Behind the front and rear openings of a robot's cabinet, a frame backs the edges and takes hinges and panel screws. One design serves both ends. Datum: opening's centre line, heights from the ground.

- It stands between the floor at 253 and the roof at 837 mm, against the back of 2 mm outer sheets. The side sheets end at x = ±213.4.
- A battery 380 mm wide slides out at floor level.
- Door hinges at heights 446 and 762: M3 screws, ±9 mm, at x = -221 for the fixed leaf. The door leaf's screw heads, Ø5.7, stand back at x = -205.
- The door's lock cam reaches behind the frame to x = 205.
- M3 panel screws at x = ±207, heights 261, 342, 560 and 810.
- 80 a year.

A sill would block the battery, so the frame is an upside-down U. Its opening is 396 mm wide and leaves 8 mm on each side of the battery.

The legs run from x = 198 to 228. That puts about 15 mm behind each side of the door's edge, and gives the lock cam 7 mm to pull against. The top bar is 15 mm deep.

It is cut flat by laser from 3 mm DC01, and welded in between floor and roof. In 3 mm an M3 thread has six turns, enough for panel screws without separate nuts. The fixed hinge leaves have Ø3.4 holes. Beside them, Ø8 holes let the door leaves' screw heads sink in, so the door closes flat.

At the rear the hinge holes stay unused; at the front, the upper panel threads do.

CAD program (FreeCAD, mm):

```python
"""Front frame, lying on its back: x from the opening's centre line, y is the height from the ground, and the outer face is at z = 0."""

import FreeCAD as App
import Part
from FreeCAD import Vector

CLEAR = {2: 2.4, 2.5: 2.9, 3: 3.4, 4: 4.5, 5: 5.5, 6: 6.6, 8: 9, 10: 11}  # ISO 273, medium


def grid(xs, ys):
    return [(x, y) for x in xs for y in ys]


def both(size):
    return -size, size


BACKING = 3
FLOOR_Z = 247
PLATE_T = 6
SEAM_Z = 843
FLOOR_TOP = FLOOR_Z + PLATE_T
ROOF_Z = SEAM_Z - PLATE_T
FRONT_HALF = 213
LAP = 15  # of the frames behind an edge
PANEL_SCREW_Z, PANEL_SCREW_IN, REAR_SCREW_Z = (261, 342), 6, (560, 810)
FRONT_HINGE_Z = (446, 762)
DOOR_HINGE_SPOTS = grid([8], both(9))
FRONT_FRAME_HOLES = grid(both(FRONT_HALF - PANEL_SCREW_IN), PANEL_SCREW_Z + REAR_SCREW_Z)


def drill(spots, d):
    return [Part.makeCylinder(d / 2, BACKING, Vector(x, y, -BACKING)) for x, y in spots]


def between(x0, x1, y0, y1):
    return Part.makeBox(x1 - x0, y1 - y0, BACKING, Vector(x0, y0, -BACKING))


def hinge_spots(seam, heights, side):
    """Screws of the fixed leaves (side -1) or of the door's leaves (side 1)."""
    return [(seam + side * u, z + v) for z in heights for u, v in DOOR_HINGE_SPOTS]


frame = between(*both(FRONT_HALF + LAP), FLOOR_TOP, ROOF_Z)
frame = frame.cut(between(*both(FRONT_HALF - LAP), FLOOR_TOP, ROOF_Z - LAP))

holes = drill(hinge_spots(-FRONT_HALF, FRONT_HINGE_Z, -1), CLEAR[3])
holes += drill(hinge_spots(-FRONT_HALF, FRONT_HINGE_Z, 1), 8)
holes += drill(FRONT_FRAME_HOLES, 3)  # threads stand at their major diameter

result = frame.cut(Part.makeCompound(holes))
Part.show(result)
```
